The base carries a two-jaw servo gripper on a building beam. Datum: midway between the crank axes, x across, y forward, heights from its top face.

- Beam underneath on x = 0, 16 mm square; holes every 8 mm, alternately 8 and 3.7 mm, the first (8 mm) at y = -46.
- Servo underneath: shaft (15, 0); M3 flange holes at x = 29 and -19, y = ±5; flanges 10.4 mm down; case top 7 mm above them, with a 14 x 1.5 mm collar.
- Driving crank: centre its 9.85 mm hub at (15, 0), reaching 1.1 mm down; up to 264 N sideways, shared with the servo's shaft. Its underside runs 0.7 ± 0.6 mm up, with a 13.6 mm groove, 1.4 mm deep, round the hub.
- Idler crank above (-15, 0), 265 N; links above and below (±37.6, 0), 206 N a pair, which one link may take alone. All 3.5 mm thick, 5 mm bores, M3 screws.
- Jaws in the base's plane stop at y = 11.1, outside x = ±31.5. Their inner corners pass (0, 20.3) and (±23.3, 18.5).
- 10,000 a year.

Posts, pivots, a channel and a guide on one plate, 10,000 times a year, point to a zinc die casting. Only the threads and the hub's hole are then cut.

The plate is 3.2 mm thick and the servo posts 7.2 mm long. Together they make the 10.4 mm to the flanges and leave 0.2 mm over the case; a recess takes the collar. A 1.4 mm ring round the 10 mm hub hole rises into the crank's groove, so the hub gets about 1.9 mm of guidance between the chamfers.

The pivots are 4.94 mm across, on 0.7 mm seats, and end 0.2 mm beyond the arms, so screws clamp the pivot and not the arm. At 265 N and a lever of up to 1.95 mm, the idler's pivot sees about 50 MPa, against a yield near 220.

Lips 2.8 mm deep and 32 mm long straddle the beam. The front edge steps back to y = 11.1 at the wings, where the jaws land.

The part in CadQuery (millimetres):

```python
"""Base. z = 0 is the plate's underside, 3.2 mm below the top face from which the brief takes its heights."""

from math import radians, sqrt, tan
import cadquery as cq

DRAFT = 1.0  # degrees
PLATE = 3.2  # base and jaws
PLATE_EDGE = 0.5
PARTING = 2.6  # above the underside of base and jaws, so that they stay in the ejector half
LEAD_IN = 0.3  # chamfer of bores and pivots
MODULE = 0.6
TEETH = 50  # on the full circle
PITCH_R = MODULE * TEETH / 2
GEAR_X = PITCH_R
PIN_SPACING = 22.6  # crank to link, on the base and on each jaw
LINK_X = GEAR_X + PIN_SPACING
ARM = 3.5
ARM_EDGE = 0.3
BORE_D = 5.0  # reamed H7
PIVOT_PLAY = 0.06  # bores and pivots are masked from paint
PIVOT_D = BORE_D - PIVOT_PLAY
SEAT_D = 7.4
SEAT_FOOT_D = 8.0
SEAT = 0.7  # keeps the arms off the plates
END_PLAY = 0.2  # the screw tightens on the pivot; 0.14 is left after paint
PIVOT = SEAT + ARM + END_PLAY
THREAD_D = 3.0  # M3
THREAD_MOUTH = 3.2
SERVO_HOLES = (48.0, 10.0)  # the far pair
SERVO_SHAFT = 14.0  # from the nearer pair of holes
POST_D = 6.0
SERVO_CASE = 7.0  # top of the case above the flanges
POST = SERVO_CASE + 0.2
COLLAR_D = 14.5  # room for the servo's output collar
COLLAR = 1.9
HUB_HOLE_D = 10.0  # reamed H7
GUIDE_D = 12.8  # a ring on the base round the hub
GUIDE = 1.4
BASE_WIDTH = 93.6
WING_REAR = -13.6
WING_FRONT = 11.1  # the jaws' heels stop here
NOSE_FRONT = 18.0
NOSE_WIDTH = 46.6
BASE_CORNER = 2.0
BEAM = 16.0
BEAM_PLAY = 0.4
LIP = 2.0
LIP_DEPTH = 2.8
LIP_EDGE = 0.6
LIP_ROOT = 0.4
TAIL_WIDTH = BEAM + BEAM_PLAY + 2 * LIP
TAIL_END = -46.0
TAIL_PITCH = 8.0
TAIL_ROOT = TAIL_END + 2 * TAIL_PITCH
TAIL_CORNER = 0.8
TAIL_HOLES = 5  # large and small in turn; the first is a notch in the end
LIP_END = TAIL_END + (TAIL_HOLES - 1) * TAIL_PITCH
LARGE_D = 8.2  # 8 plus play
SMALL_D = 3.7
LINK_PIVOTS = [(-LINK_X, 0), (LINK_X, 0)]
IDLER_PIVOT = (-GEAR_X, 0)
SERVO_POSTS = [(GEAR_X + SERVO_SHAFT - back, side * SERVO_HOLES[1] / 2) for back in (0, SERVO_HOLES[0]) for side in (-1, 1)]
BASE_UPPER = [(place, SEAT, PIVOT) for place in (LINK_PIVOTS[0], IDLER_PIVOT, LINK_PIVOTS[1])]
BASE_LOWER = [(place, SEAT, PIVOT) for place in LINK_PIVOTS]


def pivot_threads(upper, lower):
    """One M3 hole right through each pivot and its twin: place, bottom, top."""
    below = {place: end for place, _, end in lower}
    return [(place, -below.get(place, 0), PLATE + end) for place, _, end in upper]


BASE_THREADS = [*pivot_threads(BASE_UPPER, BASE_LOWER), *[(place, -POST, PLATE) for place in SERVO_POSTS]]


def drafted(outline, height):
    """The outline drawn up (or down) from the parting plane, all its walls leaning in."""
    return cq.Workplane("XY", origin=(0, 0, PARTING)).placeSketch(outline).extrude(height, taper=DRAFT)


def revolved(points):
    """A section of radii and heights, turned about the z axis."""
    return cq.Workplane("XZ").polyline(points).close().revolve(360, (0, 0, 0), (0, 1, 0))


def circles(radius):
    """Picks the circular edges of this radius."""
    return lambda e: e.geomType() == "CIRCLE" and abs(e.radius() - radius) < 1e-4


def pivot(seat, end):
    """A cast pivot on its seat, standing on z = 0."""
    return (
        cq.Workplane("XZ")
        .moveTo(0, 0)
        .lineTo(SEAT_FOOT_D / 2, 0)
        .lineTo(SEAT_D / 2, seat)
        .lineTo(PIVOT_D / 2 + LEAD_IN, seat)
        .tangentArcPoint((PIVOT_D / 2, seat + LEAD_IN), relative=False)
        .lineTo(PIVOT_D / 2, end - LEAD_IN)
        .lineTo(PIVOT_D / 2 - LEAD_IN, end)
        .lineTo(0, end)
        .close()
        .revolve(360, (0, 0, 0), (0, 1, 0))
    )


def bore(d, bottom, top, mouth):
    """A through hole with a chamfer at both mouths."""
    step = (mouth - d) / 2
    return revolved([(0, bottom), (mouth / 2, bottom), (d / 2, bottom + step), (d / 2, top - step), (mouth / 2, top), (0, top)])


def cast_hole(d):
    """A hole through the plate that widens both ways from the parting plane."""
    lean = tan(radians(DRAFT))
    return revolved([(0, 0), (d / 2 + PARTING * lean, 0), (d / 2, PARTING), (d / 2 + (PLATE - PARTING) * lean, PLATE), (0, PLATE)])


def with_pivots(plate, upper, lower, threads):
    """A plate with its pivots above and below, and its M3 threads, all through"""
    for pivots, level, turn in ((upper, PLATE, 0), (lower, 0, 180)):
        for place, seat, end in pivots:
            boss = pivot(seat, end).rotate((0, 0, 0), (1, 0, 0), turn)
            plate = plate.union(boss.translate((*place, level)))
    for place, bottom, top in threads:
        plate = plate.cut(bore(THREAD_D, bottom, top, THREAD_MOUTH).translate((*place, 0)))
    return plate


shoulder = TAIL_WIDTH / 2 + WING_REAR - TAIL_ROOT
bay = NOSE_WIDTH / 2 + NOSE_FRONT - WING_FRONT
half = [(TAIL_WIDTH / 2, TAIL_END), (TAIL_WIDTH / 2, TAIL_ROOT), (shoulder, WING_REAR), (BASE_WIDTH / 2, WING_REAR),
        (BASE_WIDTH / 2, WING_FRONT), (bay, WING_FRONT), (NOSE_WIDTH / 2, NOSE_FRONT)]

# Plate with the tail's holes
plan = (
    cq.Sketch()
    .polygon([*half, *[(-x, y) for x, y in reversed(half)], half[0]])
    .vertices("not <Y")
    .fillet(BASE_CORNER)
    .reset()
    .push([(0, TAIL_END)])
    .circle(LARGE_D / 2, mode="s")
    .reset()
    .vertices("<Y")
    .fillet(TAIL_CORNER)
    .reset()
)
base = drafted(plan, PLATE - PARTING).union(drafted(plan, -PARTING))
for k in range(1, TAIL_HOLES):
    base = base.cut(cast_hole(SMALL_D if k % 2 else LARGE_D).translate((0, TAIL_END + k * TAIL_PITCH, 0)))
base = base.faces("<Z or >Z").edges().fillet(PLATE_EDGE)

# Lips that straddle the beam
strip = (
    cq.Sketch()
    .push([((TAIL_WIDTH - LIP) / 2, (TAIL_END + LIP_END) / 2)])
    .rect(LIP, LIP_END - TAIL_END)
    .reset()
    .vertices()
    .fillet(TAIL_CORNER)
    .reset()
)
lip = drafted(strip, -PARTING - LIP_DEPTH)
base = base.union(lip).union(lip.mirror("YZ", (0, 0, 0)))
base = base.faces("<Z").edges().fillet(LIP_EDGE)

# Coves at the lips' roots
wall = BEAM / 2 + BEAM_PLAY / 2 + PARTING * tan(radians(DRAFT))
cove = (
    cq.Workplane("XZ", origin=(0, TAIL_END + TAIL_CORNER, 0))
    .moveTo(wall - LIP_ROOT, 0)
    .lineTo(wall + LIP / 2, 0)
    .lineTo(wall + LIP / 2, -LIP_ROOT)
    .lineTo(wall, -LIP_ROOT)
    .threePointArc((wall - LIP_ROOT * (1 - sqrt(0.5)), -LIP_ROOT * (1 - sqrt(0.5))), (wall - LIP_ROOT, 0))
    .close()
    .extrude(TAIL_END - LIP_END + 2 * TAIL_CORNER)
)
base = base.union(cove).union(cove.mirror("YZ", (0, 0, 0)))

# Servo posts
post = revolved([(0, 0), (POST_D / 2, 0), (POST_D / 2 - POST * tan(radians(DRAFT)), -POST), (0, -POST)])
for place in SERVO_POSTS:
    base = base.union(post.translate((*place, 0)))
base = base.faces("<Z").edges().fillet(PLATE_EDGE)
base = base.edges().filter(circles(POST_D / 2)).fillet(PLATE_EDGE)

# Guide for the driving crank's hub, and room for the servo's collar
slope = tan(radians(2 * DRAFT))
guide = revolved([(0, 0), (GUIDE_D / 2, 0), (GUIDE_D / 2 - GUIDE * slope, GUIDE), (0, GUIDE)])
base = base.union(guide.translate((GEAR_X, 0, PLATE)))
base = base.faces(">Z").edges().fillet(ARM_EDGE)
base = base.edges().filter(circles(GUIDE_D / 2)).fillet(ARM_EDGE)
opening = (
    revolved([(0, 0), (COLLAR_D / 2, 0), (COLLAR_D / 2 - COLLAR * slope, COLLAR), (0, COLLAR)])
    .faces(">Z")
    .edges()
    .fillet(PLATE_EDGE)
)
base = base.cut(opening.translate((GEAR_X, 0, 0)))
hub_hole = bore(HUB_HOLE_D, COLLAR, PLATE + GUIDE, HUB_HOLE_D + 2 * LEAD_IN)
base = base.cut(hub_hole.translate((GEAR_X, 0, 0)))

# Pivots: idler and upper links above, lower links below
result = with_pivots(base, BASE_UPPER, BASE_LOWER, BASE_THREADS)
```
